One of two jaw carriers that slide past each other in a miniature gripper. Datum: midway between the two shafts, on their centre line, with the carrier at mid travel.
- Rollers: 3.59 mm, on fixed shafts at x ±7.2 mm. They carry the slide and also stop it after 2 mm of travel.
- Space across: 1.51 mm, between the body's cheek and the levers; both rub on it. The roof is at +4 mm, but the rod guide's ears hang down to +3.7 mm near the middle.
- Drive pin: spigot 2.01 mm, pressed in at x -7.2, z -3.7 mm.
- Finger: on the inner face, centred at x +7 or, for reversed action, x -7. Two M2 screws 5 mm apart at z -7.1 mm, put in from outside, and a 1.25 mm pin midway between them. The finger is pushed up from below and must return to its place.
- Worst load: 34 N at the drive pin against 34 N at the fingertip, 17 mm below the shafts.
- Greased, open to shop dust; 3,000 a year.

Both faces and both tracks are running surfaces, so the slide is a flat plate. It is laser-cut from C45, hardened to 52 HRC, and ground on both faces to 1.5 mm. The laser strays by some 0.05 mm, too much for the tracks, the notches and the drive pin's press fit. So tracks and notches are lasered undersize and wire-cut to size after hardening, and the pin's 2 mm hole is drilled and reamed before hardening and gauged after it.

Two oblong holes, 3.6 mm high, give the rollers 0.01 mm of play. They are 5.59 mm long, and 5.59 - 3.59 = 2 mm is the travel, so their ends serve as stops.

The worst load tilts the plate with 34 x 13.3 = 452 N mm, or 31 N at each of the rollers 14.4 mm apart.

The plate is 24 mm long to hold a finger station at each end. Each station has two 2.2 mm screw holes, and a 1.3 mm notch between them that opens downward, so the finger's pin can enter from below. Only 0.75 mm of steel is left between notch and holes. That is the price of the short screw pitch.

The part in OpenSCAD (millimetres):

```openscad
// Slide 8.

$fn = 96;

travel = 2;  // of each jaw
shaft_x = 7.2;
shaft_z = 4;
track = 3.6;  // height of the oblong holes
// Slides
plate = 1.5;
slide_l = 24;
slide_top_z = 7.5;
slide_foot_z = -5.6;
station_x = 7;  // the two finger stations, from the slide's middle
screw = 2;
screw_pitch = 5;
screw_z = -3.1;
notch_z = -2;
locator_d = 1.2;
// Drive pins and levers
drive_spigot = 2;
drive_out = 0;  // drive pin outward of the oblong's middle
drive_drop = 3.7;  // and below it

GUIDE_PLAY = 0.01;  // of a roller on its shaft and in its track, of the levers between the slides, and of each slide on its cheek
NOTCH_PLAY = 0.1;
EDGE = 0.3;  // broken edges and lead-ins
SCREW_PLAY = 0.2;

roller_d = track - GUIDE_PLAY;
oblong_l = roller_d + travel;  // both ends are stops
drive_pin_at = [-shaft_x - drive_out, -drive_drop];

// Slot along x, of overall length l and width w
module slot(l, w) {
    hull()
        for (side = [-1, 1])
            translate([side * (l - w) / 2, 0])
                circle(d = w);
}

// The plate, with a locating notch at each finger station.
module slide_outline() {
    height = slide_top_z - slide_foot_z;
    difference() {
        translate([0, (slide_top_z + slide_foot_z) / 2 - shaft_z])
            hull() {
                square([slide_l - 2 * EDGE, height], center = true);
                square([slide_l, height - 2 * EDGE], center = true);
            }
        for (side = [-1, 1])
            translate([side * station_x, slide_foot_z - shaft_z])
                rotate(90)
                    slot(2 * (notch_z - slide_foot_z), locator_d + NOTCH_PLAY);
    }
}

// A flat plate. Origin: between the oblong holes, in the outer face; z points to the other slide, and y up: it is the brief's z.
// The heights (_z) count from the body's lower face, which in size 8 is 4 mm below the shafts.
module slide() {
    linear_extrude(plate)
        difference() {
            slide_outline();
            for (side = [-1, 1])
                translate([side * shaft_x, 0])
                    slot(oblong_l, track);
            for (station = [-1, 1], side = [-1, 1])
                translate([station * station_x + side * screw_pitch / 2, screw_z - shaft_z])
                    circle(d = screw + SCREW_PLAY);
            translate(drive_pin_at)
                circle(d = drive_spigot);
        }
}

slide();
```
